A quarter-turn latch in a sheet-metal door needs the arm that catches a fixed keeper and draws the door shut. Datum: the latch's axis, seen from outside; x toward the keeper, y up the door; mm.
- Latch: its inner end is a 7 mm square, 1.9 mm high, with an M4 thread for a screw and a 12 mm washer.
- Keeper, door shut: a plate 2 mm thick at x=14 to 16, standing on edge. It runs down from y=0.
- To open, the latch turns 90° anticlockwise; the door then moves away toward minus x, and the arm must be clear of the keeper.
- The door may stand 2 mm off when the latch is turned.
- Allow for a tug on the shut door of 100 N at the keeper.
- The cabinet's wall stands at x=36.
- Indoor air, used daily; 40 a year.

To hold the door, the arm has to reach past the keeper's upper edge and down behind it, so it is a hook. Its inner face stands at x=16.2, 0.2 mm behind the keeper, and the bridge above passes 2 mm over the keeper's edge. Below y=-6 the face slopes back by 2 mm, which catches a door that stands off and draws it in as the latch turns. At 90° the whole hook lies within x=11 and the door is free.

The bridge is 7 mm high and 2 mm thick. A 100 N tug at the start of the slope acts 11.5 mm from its middle: 1150 N mm / 16.3 mm³ is 70 MPa, plus 7 MPa of pull. Stainless 304 carries that easily, and needs no coating for the keeper to rub off.

The cam is laser cut flat, tumbled and passivated. Its hole is 7.2 mm square. At 2 mm thick it stands 0.1 mm above the latch's square, so the washer clamps it.

The model, in build123d:

```python
"""Latch cam. Its hook passes round the keeper's upper edge and draws the door in on a lead-in."""

from build123d import *

CUT = Mode.SUBTRACT
LATCH_AT = (-36, 57)
CAM_THICK = 2
CAM_SQUARE = 7
KEEPER_HIGH = 22
KEEPER_THICK = 2


def outline(*points):
    """A polygon; a third number rounds that corner."""
    with BuildSketch() as sketch:
        Polygon(*[p[:2] for p in points], align=None)
        for u, v, radius in (p for p in points if len(p) == 3):
            fillet(sketch.vertices().sort_by_distance((u, v, 0))[0], radius)
    return sketch.sketch


def oblong(wide, high, radius=0, centre=(0, 0)):
    with BuildSketch() as sketch:
        with Locations(centre):
            RectangleRounded(wide, high, radius) if radius else Rectangle(wide, high)
    return sketch.sketch


def pad(sketch, start, end, plane=Plane.XY, mode=Mode.ADD):
    """Extrudes a sketch between two heights over a plane."""
    extrude(plane.offset(start) * sketch, end - start, dir=plane.z_dir, mode=mode)


behind = -LATCH_AT[0] - KEEPER_HIGH + KEEPER_THICK + 0.2
with BuildPart() as cam:
    pad(outline((-8, -8, 6), (8, -8, 6), (8, 2, 1), (behind, 2, 1), (behind, -6), (behind + 2, -11, 1),
                (behind + 7, -11, 2), (behind + 7, 9, 6), (-8, 9, 6)), 0, CAM_THICK)
    pad(oblong(CAM_SQUARE + 0.2, CAM_SQUARE + 0.2), 0, CAM_THICK, mode=CUT)

result = cam.part
```
